A welding torch has to be held beside a robot's last axis, and we need the bracket for it, 300 a year. Take x forward from the face of the collision sensor and z up from its axis.

The sensor's face is 84 across. On its vertical centre line it has M8 threads at z = ±22, a 5 mm pin hole at z = −34 and a 5 mm slot at z = 10. The torch clamp's top is at z = −118, 44 long and centred on x = 252. It has two M6 threads 17 apart along x, and two 5 mm pin holes 34 apart.

The torch's handle runs below, so from x = 84 to 230 leave everything under z = −130 free. Torch and clamp weigh about 1.4 kg. The wire's tip must return to its place after the bracket has been off, and must not quiver when the arm stops.

Stiffness and a repeatable place matter here; stress is next to nothing. An L cut from 20 mm 6061 plate gives both in one piece, milled without any bending or welding to relax later.

Both legs are 30 mm deep. Under 14 N at the clamp, the lower leg alone sags 14 × 252³ / (3 × 69,000 × 45,000) = 0.02 mm. The bend has a 12 mm radius inside and 42 outside, so the depth stays even round the corner.

The upright leg reaches from z = 36 down to −118. Two M8 screws hold it to the sensor, and two 5 mm dowels set its place. The lower leg ends at x = 274, flush with the clamp. It has its own two screws and two dowels there, so that joint also comes back true. Its underside at −118 stays clear of the handle.

CAD program (build123d, mm):

```python
"""Torch arm. Here x counts from the wrist's centre, so the sensor's face lies at x = 221; z is up from the sensor's axis."""

import math
from collections import namedtuple
from build123d import *

ORIGIN = Vector(0, 0, 0)
X, Y, Z = Vector(1, 0, 0), Vector(0, 1, 0), Vector(0, 0, 1)
CUT = Mode.SUBTRACT
PITCH = {3: 0.5, 4: 0.7, 5: 0.8, 6: 1, 8: 1.25, 10: 1.5, 12: 1.75, 20: 2.5, 36: 1.5}
CLEAR = {3: 3.4, 4: 4.5, 5: 5.5, 6: 6.6, 8: 9, 10: 11, 12: 13.5, 20: 22}
Holes = namedtuple("Holes", "kind at up d depth lead", defaults=[0])
SENSOR_X = (111, 205, 221)
TORCH_ARM_WIDE, TORCH_ARM_THICK, TORCH_ARM_TOP, TORCH_ARM_Z = 30, 20, 36, -118
TORCH_X = (305, 450, 495, 640)
CLAMP_FROM = TORCH_X[1] + 1
TORCH_ARM_END = TORCH_X[2]
CLAMP_MID = (CLAMP_FROM + TORCH_ARM_END) / 2
TORCH_ARM_HOLES = {
    "sensor screws": Holes("drilled", [(SENSOR_X[2] + TORCH_ARM_WIDE, 0, z) for z in (-22, 22)], X, CLEAR[8], TORCH_ARM_WIDE),
    "saddle screws": Holes("drilled", [(CLAMP_MID + s * 8.5, 0, TORCH_ARM_Z + TORCH_ARM_WIDE) for s in (-1, 1)], Z, CLEAR[6], TORCH_ARM_WIDE),
    "sensor dowels": Holes("reamed blind", [(SENSOR_X[2], 0, z) for z in (-34, 10)], -X, 5, 9),
    "saddle dowels": Holes("reamed blind", [(CLAMP_MID + s * 17, 0, TORCH_ARM_Z) for s in (-1, 1)], -Z, 5, 9),
}


def outline(points, plane=Plane.XY):
    """A polygon; a third number rounds that corner."""
    with BuildSketch(plane) as sketch:
        Polygon(*[p[:2] for p in points], align=None)
        for x, y, radius in (p for p in points if len(p) > 2):
            fillet(sketch.vertices().sort_by_distance((x, y, 0))[0], radius)
    return sketch.sketch


def side_plane(y):
    """Sketches on it are drawn in x and z, and extrude toward -y."""
    return Plane.XZ.offset(-y)


def spin(points, at=ORIGIN, up=Z, mode=Mode.ADD):
    """Revolves an outline of (radius, height along up) about the axis through at."""
    plane = Plane(Vector(at), z_dir=up)
    revolve(outline(points, Plane(plane.origin, plane.x_dir, -plane.y_dir)), Axis(plane.origin, up), mode=mode)


def drill_depth(holes):
    """How deep the drill's full diameter goes under a blind thread or reamed hole."""
    return holes.depth + (3 * PITCH[holes.d] if holes.kind == "tapped" else 2)


def core_size(holes):
    return round(holes.d - PITCH[holes.d] + 0.01, 1) if holes.kind.startswith("tapped") else holes.d - 0.2


def drill(*patterns):
    tools = []
    for holes in patterns:
        r = holes.d / 2
        profile = [(0, 0), *([(r + holes.lead, 0), (r, -holes.lead)] if holes.lead else [(r, 0)]), (r, -holes.depth)]
        if holes.kind in ("tapped", "reamed blind"):
            core, deep = core_size(holes) / 2, drill_depth(holes)
            profile += [(core, -holes.depth), (core, -deep), (0, -deep - core * math.tan(math.radians(20)))]
        else:
            profile += [(0, -holes.depth)]
        with BuildPart(mode=Mode.PRIVATE) as tool:
            spin(profile)
        tools += [Plane(Vector(p), z_dir=holes.up) * tool.part.solid() for p in holes.at]
    if tools:
        add(tools, mode=CUT)


def torch_arm_outline(y):
    x, z, w = SENSOR_X[2], TORCH_ARM_Z, TORCH_ARM_WIDE
    return outline([(x, TORCH_ARM_TOP), (x, z, w + 12), (TORCH_ARM_END, z), (TORCH_ARM_END, z + w, 3), (x + w, z + w, 12), (x + w, TORCH_ARM_TOP, 3)], side_plane(y))


with BuildPart() as arm:
    extrude(torch_arm_outline(TORCH_ARM_THICK / 2), TORCH_ARM_THICK, dir=-Y)
    drill(*TORCH_ARM_HOLES.values())

result = arm.part
```
